In a toy robot, each foot is kept level by a link behind the leg. Both links swing on one shaft across the pelvis, and that shaft is this part. Positions are from its middle.

- Carrier: a plastic block from -8 to +8 mm. It has a 4.97 mm bore from +8 mm to a step at -6.4 mm, and a 4.1 mm hole through the rest.
- The shaft must stay fixed in the carrier and centre itself there without a gauge.
- Links: a 4.1 mm bore in each, from 8.2 to 30.2 mm out on both sides. They swing 10 degrees each way, once or twice a second.
- Load: up to 69 N along one link, square to the shaft and 28.2 mm from the middle.
- The ends must not stand out of the links.
- Indoor use, light grease.
- Needed: 200,000 a year.

On the side of the wide bore a journal is free from 6.4 mm outward, so the load bends it with 69 x 21.8 = 1,504 N mm. At 4 mm in diameter that gives 1,504 / 6.28 = 239 MPa. I want margin for a child's rougher moments, so the steel is 23MnB4 bolt steel, hardened after forming.

To fix and centre the shaft I leave a barrel in the middle, 5 mm in diameter and 12.8 mm long. It is knurled, and is pressed into the 4.97 mm bore until it meets the step. The barrel then lies from -6.4 to +6.4 mm, and both journals stand out equally.

The journals are 4 mm, with 0.1 mm of play in the links. The whole shaft is 60 mm long, so each end stops 0.2 mm inside its link. Both ends have 0.3 mm chamfers to lead them in.

It is cold headed from wire: the ends are reduced, the barrel keeps the full size, and no metal is cut away.

The model, in CadQuery:

```python
"""Link shaft."""

import cadquery as cq

LEAD_IN = 0.3
LINK_SHAFT, LINK_BARREL = (4, 60), (5, 12.8)  # the barrel is pressed up to a step in the carrier; its knurl, with crests 0.2 over the 5, is not drawn

result = (
    cq.Workplane("XY")
    .circle(LINK_SHAFT[0] / 2)
    .extrude(LINK_SHAFT[1] / 2, both=True)
    .faces("<Z or >Z")
    .chamfer(LEAD_IN)
    .union(cq.Workplane("XY").circle(LINK_BARREL[0] / 2).extrude(LINK_BARREL[1] / 2, both=True))
)
```
